- Joins the front and rear posts at the top of a dresser's end, holds the upper edge of the end panel and helps to carry the top.
- Posts: 54 mm square, facing sides 336 apart. Each has a groove 9.2 wide and 10 deep, centred 10.5 in from the post's outer face. Over the uppermost 44 mm it deepens to 27.5, open at the top, with 4 mm radii at the lower corners.
- End panel: 9 thick, in the same line, its upper edge 40.5 below the post tops.
- The dresser's top rests on the post tops. A moulding with a flat back runs along the outside, across rail and posts, and two 20 mm high corner blocks are glued inside.
- Load: 45 kg standing on the top at mid-span.
- Heated bedroom, dry to humid.
- 1,200 a year.

The rail has to carry 441 N over 336 mm and grip a panel on the same centreline as its own joints.

It is oak, to show with the posts, planed to 21 × 50 and sawn 390 long. A groove 9.2 wide and 10 deep runs right through the lower edge. It leaves walls of 5.9 mm on each side of the panel and 0.5 mm above the panel's edge.

The same centreline gives the tenons: 9 thick and 27 long. The through groove takes away their lowest 10 mm, so they are 40 high and end above the round corners of the mortise.

Counting only the 40 mm above the groove, bending is 441 × 336 / 4 / 5,600 = 6.6 MPa. Oak breaks at about 90. The 21 mm thickness puts the outer face flush with the posts and the panel 6 mm behind it.

CAD program (FreeCAD, mm):

```python
"""Upper end rail."""

import FreeCAD as App
import Part
from FreeCAD import Vector

DEPTH = 444
POST = 54
TOP_RAIL = 50
RECESS = 6
PANEL_T = 9
FIT = 0.1
END_TENON = 27
GROOVE = 10
END_SPAN, END_T = DEPTH - 2 * POST, PANEL_T + 2 * RECESS

height = TOP_RAIL
length = END_SPAN + 2 * END_TENON
groove_t = PANEL_T + 2 * FIT

rail = Part.makeBox(END_T, END_SPAN, height, Vector(-END_T / 2, -END_SPAN / 2, 0))
tenons = Part.makeBox(PANEL_T, length, height, Vector(-PANEL_T / 2, -length / 2, 0))
groove = Part.makeBox(groove_t, length, GROOVE, Vector(-groove_t / 2, -length / 2, 0))

result = rail.fuse(tenons).cut(groove).removeSplitter()
Part.show(result)
```
